- One of two upper side members of a remote-controlled mower that drives forward under low branches. It joins a front and a rear post and carries the edge of a sheet hood.
- Datum: x forward from midway between the axles, z up from the floor.
- Posts: 30 mm square tubes with 2 mm walls, at x 465 to 495 and x -460 to -430. They will be cut to the height that suits the rail.
- Between the two members: the engine's top, 500 high, from x -42 to 182. The hood covers it only from x 46 forward.
- Above it: keep under z 650.
- Also carried: a throttle lever at x -172 and cable conduits tied along the underside.
- Load: if the machine rolls over, its weight of 1,470 N may rest on one rail.
- Outdoors; 1,000 a year.

Branches should slide over the machine, so the rail is one smooth arc without corners. A single radius of 1,280 mm on its top face can be rolled in one setting. The crown lies 601 mm high at x -90, and the top falls to 459 mm at the front and 546 mm at the rear. Level with the engine's front edge, the underside is still 40 mm higher than the engine, so the hood clears it.

I use the posts' own section, 30 x 30 x 2 in S235, so the walls meet at the joints. As a straight beam over 925 mm, with 1,470 N in the middle, it sees 340 N m, or about 180 MPa. That is below the yield of 235 MPa.

The tube is rolled a little long. Both ends are then mitred in one set-up, which keeps their distance true, and the welded mitres close the tubes.

The model, in CadQuery:

```python
"""Top rail."""

from math import sqrt
import cadquery as cq

NOSE_X, TAIL_X = 465, -460
TUBE, TUBE_WALL, TUBE_R = 30, 2, 3
RAIL_R, CROWN_X, CROWN_Z = 1280, -90, 601
FRONT_X = NOSE_X + TUBE


def arc_z(x, radius=RAIL_R):
    """Height at x of an arc about the rail's centre."""
    return CROWN_Z - RAIL_R + sqrt(radius**2 - (x - CROWN_X) ** 2)


FRONT_TOP, FRONT_LOW = arc_z(FRONT_X), arc_z(NOSE_X, RAIL_R - TUBE)
REAR_TOP, REAR_LOW = arc_z(TAIL_X), arc_z(TAIL_X + TUBE, RAIL_R - TUBE)


def ring(corner_r):
    """Full ring of a rounded square, grown by its corner radius from the tube's core."""
    core = TUBE - 2 * TUBE_R
    return (
        cq.Workplane("YZ", origin=(CROWN_X, 0, CROWN_Z - RAIL_R))
        .moveTo(0, TUBE / 2 - RAIL_R)
        .rect(core, core)
        .offset2D(corner_r)
        .revolve(360, (0, 0), (1, 0))
    )


# The span between the two sloping end cuts
span = (
    cq.Workplane("XZ")
    .polyline(
        [
            (NOSE_X - TUBE, 2 * FRONT_LOW - FRONT_TOP),
            (FRONT_X + TUBE, 2 * FRONT_TOP - FRONT_LOW),
            (FRONT_X + TUBE, CROWN_Z + TUBE),
            (TAIL_X - TUBE, CROWN_Z + TUBE),
            (TAIL_X - TUBE, 2 * REAR_TOP - REAR_LOW),
            (TAIL_X + 2 * TUBE, 2 * REAR_LOW - REAR_TOP),
        ]
    )
    .close()
    .extrude(TUBE, both=True)
)

result = ring(TUBE_R).cut(ring(TUBE_R - TUBE_WALL)).intersect(span)
```
